Design the arm that carries the main pivot of a lever machine behind its upright. The datum is the top of the upright's rear face; the upright is 75 mm square. The pivot axis runs across the machine, 310 mm behind the datum and 8 mm below it. The pivot housing is a round tube 45 mm across and 108 mm long, and it must be held at its middle. The lever's rails pass on either side, 126 mm apart. A 25 mm sliding bar comes out of the upright with its axis 30 mm below the datum and reaches 175 mm back; keep clear of it. At worst the lever pulls the pivot up and forward with 3.4 kN. A gusset may be added at the upright. One per machine, 1,500 a year.

A level arm would run into the sliding bar, so this one starts lower on the upright and climbs to the pivot at 40 degrees. It passes 23 mm from the end of the bar.

The 3.4 kN pull acts almost square to the arm, 405 mm from its root: 1.4 kN·m. Square S355 tube, 75 x 75 x 2.5, takes that at about 85 MPa before any gusset helps. It matches the upright's width, so the side walls meet in line, and it leaves 25 mm to each rail.

The lower end is sawn at 40 degrees to lie flat on the upright for welding. A 45.2 mm hole through both side walls lets the housing slide in and be welded on both sides. The tube runs 45 mm past the pivot, which leaves 22 mm of wall beyond the hole.

The part in CadQuery (millimetres):

```python
"""Strut. The origin is on the pivot axis, midway across the arm, not at the brief's datum.
x runs along the arm, away from the upright; in the machine it climbs at 40 degrees.
PIVOT_X is measured from the middle of the upright, not from its rear face."""

from math import cos, radians, tan
import cadquery as cq

WIDE = 75
CORNER = 5
POST_WALL = 2.5
SLIP = 0.2
PIVOT_X = 348
STRUT_ANGLE, STRUT_PAST = 40, 45
STRUT_L = (PIVOT_X - WIDE / 2) / cos(radians(STRUT_ANGLE))
HOUSING_D = 45


def bar(w, corner, start, end):
    """A square bar with rounded corners along x."""
    return (
        cq.Workplane("YZ", origin=(start, 0, 0))
        .rect(w, w)
        .extrude(end - start)
        .edges("|X")
        .fillet(corner)
    )


def box_tube(w, wall, start, end):
    return bar(w, CORNER, start, end).cut(bar(w - 2 * wall, CORNER - wall, start, end))


def mitre(x, angle):
    """The waste beyond a saw cut through x, leaning by the angle."""
    lean = WIDE * tan(radians(angle))
    return (
        cq.Workplane("XZ")
        .polyline([
            (x - 2 * WIDE, -WIDE),
            (x - lean, -WIDE),
            (x + lean, WIDE),
            (x - 2 * WIDE, WIDE),
        ])
        .close()
        .extrude(WIDE, both=True)
    )


strut = box_tube(WIDE, POST_WALL, -STRUT_L - WIDE, STRUT_PAST)
strut = strut.cut(mitre(-STRUT_L, STRUT_ANGLE))
strut = strut.cut(
    cq.Workplane("XZ").circle((HOUSING_D + SLIP) / 2).extrude(WIDE, both=True)
)

result = strut
```
